- Turning face of an exoskeleton joint: carries the lever in front and one side of a planet carrier behind. The wearer carries it, so mass counts.
- Heights run back from the face where the lever seats. The lever has six M3 screws on a 25 mm circle, at 30° and every 60°.
- Three hardened 4 mm pins on a 20 mm circle, first at 0°, stand 2 mm into the lever and run on backward as the planets' axles.
- Main bearing: 30 mm bore, inner ring 32 mm outside, from 3.5 to 7.5. Ahead of it is a fixed 34 mm opening.
- Motor shaft bearing: 13 mm outside, from 2.5 to 6.5, put in from the front.
- The carrier's other half meets it at 7.5, with three M3 threads on the 25 mm circle at 60°, 180° and 300°.
- Peak 23.24 N m, 775 N a planet; 900 N sideways, 225 N outward; -20 to 65 °C.
- Yearly need: 1,000.

Pins, two bearings and nine screws share a disc 7.5 mm thick, so I use 7075-T6: light, and strong enough for short threads. The pins fit with 0.01 mm press in holes right through. Lever and planet push each pin opposite ways and tilt it: (775 × 4.7 + 388 × 3.8) × 6 / (4 × 7²) + 387 / (4 × 7) = 171 MPa at the hole's front edge, well below yield.

The rim is 33.6 mm, 0.2 mm clear of the fixed opening all round. It steps down to 32 mm before the bearing, so only the inner ring is touched. The screw heads for the carrier's other half sink 3.1 mm. They reach past the 30 mm journal's radius, so they have to stop before it begins at 3.5.

The 13 mm seat leaves 1.5 mm to the pin holes and ends on a lip with an 11 mm bore. That seat and the journal are turned in one chucking, which keeps the motor shaft and the output on one axis. The six lever threads are 5 mm deep.

The part in CadQuery (millimetres):

```python
"""Output flange."""

import math
import cadquery as cq

BIG_BORE = 30
BIG_W = 4
BIG_INNER_D = 32
SMALL_D = 13
PIN_D = 4
M3, M3_PITCH, M3_CLEAR, M3_SINK_D, M3_SINK = 3, 0.5, 3.2, 5.8, 3.1
TAP_ROOM = 1  # drilled beyond a blind thread
EDGE = 0.2
LEAD_IN = 0.3
BEARING_PRESS = 0.01
PIN_PRESS = 0.01
PLANETS = 3
PLANET_CIRCLE = 20
LIP_T = 3
OUTPUT_D, OUTPUT_PROUD, OUTPUT_CHAMFER, OUTPUT_RIM = 33.6, 0.5, 0.6, 3.2
OUTPUT_CIRCLE, OUTPUT_HOLES, OUTPUT_THREAD = 25, 6, 5
OUTPUT_SHOULDER = OUTPUT_PROUD + LIP_T
OUTPUT_H = OUTPUT_SHOULDER + BIG_W
SMALL_SEAT, SMALL_LIP_BORE = 6.5, 11


def holes(circle, count, first, d, z0, z1):
    return (
        cq.Workplane("XY", origin=(0, 0, z0))
        .polarArray(circle / 2, first, 360, count)
        .circle(d / 2)
        .extrude(z1 - z0)
    )


def cones(circle, count, first, d, z, way, angle=90):
    """Countersinks, or a drill's points: d across at z, narrowing upward (way 1) or downward (-1)."""
    high = d / 2 / math.tan(math.radians(angle / 2))
    cone = cq.Solid.makeCone(d / 2, 0, high, dir=cq.Vector(0, 0, way))
    return (
        cq.Workplane("XY", origin=(0, 0, z))
        .polarArray(circle / 2, first, 360, count)
        .eachpoint(lambda loc: cone.moved(loc), useLocalCoordinates=True)
    )


def tapped(part, circle, count, first, d, pitch, depth, edge=EDGE):
    """Blind threads in the face at z = 0."""
    return (
        part.cut(holes(circle, count, first, d, 0, depth))
        .cut(holes(circle, count, first, d - pitch, depth, depth + TAP_ROOM))
        .cut(cones(circle, count, first, d - pitch, depth + TAP_ROOM, 1, 140))
        .cut(cones(circle, count, first, d + 2 * edge, 0, 1))
    )


between, journal, seat = 180 / PLANETS, BIG_BORE + BEARING_PRESS, SMALL_D - BEARING_PRESS

flange = (
    cq.Workplane("XY")
    .circle(OUTPUT_D / 2)
    .extrude(OUTPUT_RIM)
    .faces(">Z")
    .workplane()
    .circle(BIG_INNER_D / 2)
    .extrude(OUTPUT_SHOULDER - OUTPUT_RIM)  # bears on the inner ring only
    .faces(">Z")
    .workplane()
    .circle(journal / 2)
    .extrude(OUTPUT_H - OUTPUT_SHOULDER)
    .faces("<Z")
    .workplane()
    .cboreHole(SMALL_LIP_BORE, seat, SMALL_SEAT)
)
flange = flange.faces("<Z").edges().chamfer(OUTPUT_CHAMFER)
flange = flange.faces(">Z").edges(cq.selectors.RadiusNthSelector(-1)).chamfer(LEAD_IN)

flange = (
    flange.cut(holes(PLANET_CIRCLE, PLANETS, 0, PIN_D - PIN_PRESS, 0, OUTPUT_H))
    .cut(cones(PLANET_CIRCLE, PLANETS, 0, PIN_D + 2 * EDGE, 0, 1))
    .cut(cones(PLANET_CIRCLE, PLANETS, 0, PIN_D + 2 * LEAD_IN, OUTPUT_H, -1))
    .cut(holes(OUTPUT_CIRCLE, PLANETS, between, M3_CLEAR, 0, OUTPUT_H))
    .cut(holes(OUTPUT_CIRCLE, PLANETS, between, M3_SINK_D, 0, M3_SINK))
)
flange = tapped(flange, OUTPUT_CIRCLE, OUTPUT_HOLES, between / 2, M3, M3_PITCH, OUTPUT_THREAD)

result = flange
```
